A quadcopter needs an arm that carries one motor and fits any of its four corners, so that a team packs a single spare. Datum: a point on the arm's axis at the aircraft's centre plane; X along the axis, Y toward the aircraft's nose or tail, in mm.
- Motor axis at X 212: four M3 threads, 4 deep, on a 19 circle at 45° to X. Its shaft end needs an opening of 9. Three leads come in along the top.
- Two flat plates clamp the root as far as X 74, with M3 screws at (33.4, 9.4), (36, −2) and (66, 8.8).
- The opposite arm lies beyond a plane through the datum, at 49° to X.
- Load: 38 N upward at the motor, which should move less than 2.
- The rotor turns at 84 to 92 Hz in a hover; keep the arm's own frequencies off that. With the full payload it turns at 114 Hz.
- 20,000 a year, outdoors.

Stiffness decides this arm, not strength. A bar 14 mm wide and 7 mm thick in 7075-T6, free for 138 mm, gives 3 × 71,700 × 400 / 138³ = 33 N/mm. At 38 N it rises 1.2 mm, or up to 1.7 mm with the give of the clamped root. I estimate bending at 57 to 67 Hz and twisting at 109 to 126 Hz, on either side of the hover speed without a load. With the full payload the rotors' 114 Hz lies inside the range for twisting, so there the arm is not clear of resonance: motors and propellers must be balanced, spares too, and a chipped propeller must be changed before the next flight, loaded or not.

It is routed from plate and anodised. Every hole and window goes straight through, so the piece can be turned over for the other diagonal.

The root widens to 13.5 mm on its +Y side to take the screws. Two windows there save weight. Beside the larger one 8.5 mm of width remains, and even without the plates' help the stress is about 93 MPa. The pad widens round the motor's feet and has an opening under its leads. The tip runs on about 29 mm past the motor's axis, with a triangular window.

The part in OpenSCAD (millimetres):

```openscad
/* Arm. Along X from the root; the four arms are one piece, turned over.

Solid from root to motor, it rises 1.2 to 1.7 under 38 N. With its motor it bends at 57 to 67 Hz and twists at 109 to 126 Hz,
on either side of the rotors' 84 to 92 Hz in a hover. With the full payload they run at 114 Hz, near the twist: the propellers must be balanced. */

$fn = 96;

M3_CLEAR = 3.2;
// in the aircraft's frame (x to its left, y aft, from its centre) the rear left arm's centre line leaves x = 0 at y = ARM_START; from_frame turns places in that frame into the arm's own
ARM_LENGTH = 212;
ARM_ANGLE = 41;
ARM_START = 7;
// the root widens on its outer side, to ROOT_WIDE from the centre line
ARM_T = 7;
ARM_W = 14;
ROOT_WIDE = 13.5;
ROOT_END = 74;
// where the left and right arms butt
ROOT_IN = 28;
ROOT_OUT = 44;
WAIST_HALF = 28;
MID_POST = [19, 36];
CLAMP_AT = 66;
CLAMP_SCREW = 8.8;
ARM_SCREW = [36, -2];
ROOT_WINDOW_AT = [50, 2.8];
ROOT_WINDOW = [17, 12, 3.5];  // length, width, corner radius
MOTOR_CIRCLE = 19;
MOTOR_OPENING = 9;

function unit(v) = v / norm(v);

// The arc that rounds the corner "here", between its neighbours.
function bend(before, here, after) =
    let (
        p = [here.x, here.y],
        radius = here.z,
        back = unit([before.x, before.y] - p),
        on = unit([after.x, after.y] - p),
        half = acos(back * on) / 2,
        centre = p + unit(back + on) * radius / sin(half),
        start = p + back * radius / tan(half) - centre,
        from = atan2(start.y, start.x),
        turn = sign(cross(on, back)) * (180 - 2 * half),
        steps = ceil($fn * abs(turn) / 360)
    )
    [for (i = [0:steps]) centre + radius * [cos(from + turn * i / steps), sin(from + turn * i / steps)]];

// A face through [x, y, corner radius].
module outline(corners) {
    n = len(corners);
    polygon([for (k = [0:n - 1]) each bend(corners[(k + n - 1) % n], corners[k], corners[(k + 1) % n])]);
}

module rounded_rectangle(length, width, radius) {
    offset(r = radius)
        square([length - 2 * radius, width - 2 * radius], center = true);
}

ROOT_CORNER = (ROOT_OUT - ARM_START - ROOT_WIDE * cos(ARM_ANGLE)) / sin(ARM_ANGLE);  // along the arm, where its outer edge meets the root's
WAIST_CORNER = (WAIST_HALF - ARM_W / 2 * sin(ARM_ANGLE)) / cos(ARM_ANGLE);

function from_frame(x, y, radius) = [
    x * cos(ARM_ANGLE) + (y - ARM_START) * sin(ARM_ANGLE),
    (y - ARM_START) * cos(ARM_ANGLE) - x * sin(ARM_ANGLE),
    radius
];

pad = [
    for (c = [[-22, ARM_W / 2, 8], [-13, 14.2, 4], [-5, 14.2, 4], [0, 12.2, 4], [5, 14.2, 4], [12, 14.2, 4], [16, 10.8, 6]])
        [ARM_LENGTH + c.x, c.y, c.z]
];
root = [
    [WAIST_CORNER - 2, -ARM_W / 2, 2],
    from_frame(20, ROOT_IN, 4),
    from_frame(0.1, ROOT_IN, 1),
    from_frame(0.1, ROOT_OUT, 1)
];
shoulder = [
    [ROOT_CORNER, ROOT_WIDE, 4],
    [ROOT_END - 2, ROOT_WIDE, 2],
    [ROOT_END + 3, ARM_W / 2, 5]
];
other_side = [for (i = [len(pad) - 1:-1:0]) [pad[i].x, -pad[i].y, pad[i].z]];

module arm() {
    linear_extrude(height = ARM_T, center = true)
        difference() {
            outline(concat(root, shoulder, pad, [[ARM_LENGTH + 33, 0, 4.5]], other_side));

            outline([[ARM_LENGTH + 15, 7.8, 1.7], [ARM_LENGTH + 27.5, 0, 1.7], [ARM_LENGTH + 15, -7.8, 1.7]]);
            translate([ARM_LENGTH - 16, 0])
                rounded_rectangle(11, 9, 2.5);  // under the motor's leads
            translate(ROOT_WINDOW_AT)
                rounded_rectangle(ROOT_WINDOW[0], ROOT_WINDOW[1], ROOT_WINDOW[2]);
            outline([
                for (p = [[3, ROOT_IN + 3], [13.5, ROOT_IN + 3], [13.5, ROOT_OUT - 3], [3, ROOT_OUT - 3]])
                    from_frame(p.x, p.y, 2.5)
            ]);

            translate([ARM_LENGTH, 0]) {
                circle(d = MOTOR_OPENING);
                for (a = [45:90:315])
                    rotate(a)
                        translate([MOTOR_CIRCLE / 2, 0])
                            circle(d = M3_CLEAR);
            }
            for (p = [from_frame(MID_POST.x, MID_POST.y, 0), [CLAMP_AT, CLAMP_SCREW, 0], [ARM_SCREW.x, ARM_SCREW.y, 0]])
                translate(p)
                    circle(d = M3_CLEAR);
        }
}

arm();
```
